Please draw up a pinion that runs on a fixed, hardened pin of 2.0 mm diameter and joins two stages of a servo's gear train.

Heights in mm from its foot, which rests on the housing. A steel wheel is to be fixed on it between 0.2 and 2.6 and brings in up to 0.37 N m, either way. That wheel goes on over the foot, and its hole will be made to suit your pinion. Further up, between 3.1 and 5.3, the pinion drives a wheel of 35 teeth, module 0.4, 20 degrees, shift −0.4, at 9.0 centres and 3.5:1. The housing's ceiling is at 5.5.

Speed is up to 955 rpm, with grease. Slack on the pin shows up in the steering, so keep it near 0.01. The shop cannot grind a bore this small. Quantity: 3,000 a year.

A ratio of 3.5:1 sets 10 teeth. Their shift of +0.4 strengthens the roots and balances the wheel's −0.4, so the centres stay at 9.0 mm.

At 0.37 N m the teeth carry 0.37 / 2.0 mm = 185 N, so the pinion is stainless steel 420, turned from bar, hobbed and hardened. Between bore and root 0.65 mm of metal remains.

One set of teeth does two jobs. Over the lower 2.6 mm they are turned down from 5.12 to 4.4 mm diameter and key into the fixed wheel. The full teeth above form a shoulder that the wheel stops against, and they cover the whole width of the driven wheel.

The length is 5.4 mm, ground, which leaves 0.1 under the ceiling. Hardening moves the bore, pressing the wheel on narrows it, and it cannot be ground. So it is lapped by hand to 0.01 mm of play on its pin, but only once the wheel is on.

CAD program (FreeCAD, mm):

```python
"""Second pinion."""

import FreeCAD as App
import Part
from FreeCAD import Vector
import math


class Gear:
    """A 20 degree involute spur gear, its teeth thinned by the backlash."""

    def __init__(self, module, teeth, shift, backlash):
        self.module = module
        self.teeth = teeth
        self.shift = shift
        self.backlash = backlash

    @property
    def tip_r(self):
        return self.module * (self.teeth / 2 + 1 + self.shift)

    @property
    def root_r(self):
        return self.module * (self.teeth / 2 - 1.25 + self.shift)

    @property
    def base_r(self):
        return self.module * self.teeth / 2 * math.cos(PRESSURE_ANGLE)

    @property
    def stub_r(self):
        """Radius of the shortened teeth by which a pinion is pressed into its wheel."""
        return self.module * (self.teeth + 1) / 2


PRESSURE_ANGLE, ROOT_ROUND = math.radians(20), 0.35
PINION_2 = Gear(0.4, 10, 0.4, 0.01)
BORE_PLAY = 0.01
SHORT_PIN_D = 2.0
PINION_2_L = 5.4
PINION_2_STUB = 2.6


def polar(r, angle):
    return Vector(r * math.cos(angle), r * math.sin(angle), 0)


def half_tooth(gear, r):
    """Half the angle that a tooth fills at radius r."""
    involute = lambda angle: math.tan(angle) - angle
    thickness = gear.module * (math.pi / 2 + 2 * gear.shift * math.tan(PRESSURE_ANGLE)) - gear.backlash
    return (thickness / (gear.module * gear.teeth) + involute(PRESSURE_ANGLE)
            - involute(math.acos(min(1, gear.base_r / r))))


def teeth_face(gear, tip=None):
    """The outline of a gear with rounded roots and a tooth on +x; tip shortens the teeth."""
    tip, root = tip or gear.tip_r, gear.root_r
    foot, pitch = max(gear.base_r, root + ROOT_ROUND * gear.module), 2 * math.pi / gear.teeth
    middle = (foot + tip) / 2
    flank = lambda k, r, side: polar(r, k * pitch + side * half_tooth(gear, r))
    edges = []
    for k in range(gear.teeth):
        for points in (
            (flank(k, foot, -1), flank(k, middle, -1), flank(k, tip, -1)),
            (flank(k, tip, -1), polar(tip, k * pitch), flank(k, tip, 1)),
            (flank(k, tip, 1), flank(k, middle, 1), flank(k, foot, 1)),
            (flank(k, foot, 1), polar(root, (k + 0.5) * pitch), flank(k + 1, foot, -1)),
        ):
            edges.append(Part.Arc(*points).toShape())
    return Part.Face(Part.Wire(edges))


gear = PINION_2
length = PINION_2_L
stub = PINION_2_STUB

teeth = teeth_face(gear).translated(Vector(0, 0, stub)).extrude(Vector(0, 0, length - stub))
stub_teeth = teeth_face(gear, gear.stub_r).extrude(Vector(0, 0, stub))
pinion = teeth.fuse(stub_teeth).removeSplitter()
pinion = pinion.cut(Part.makeCylinder((SHORT_PIN_D + BORE_PLAY) / 2, length))

result = pinion
Part.show(result)
```
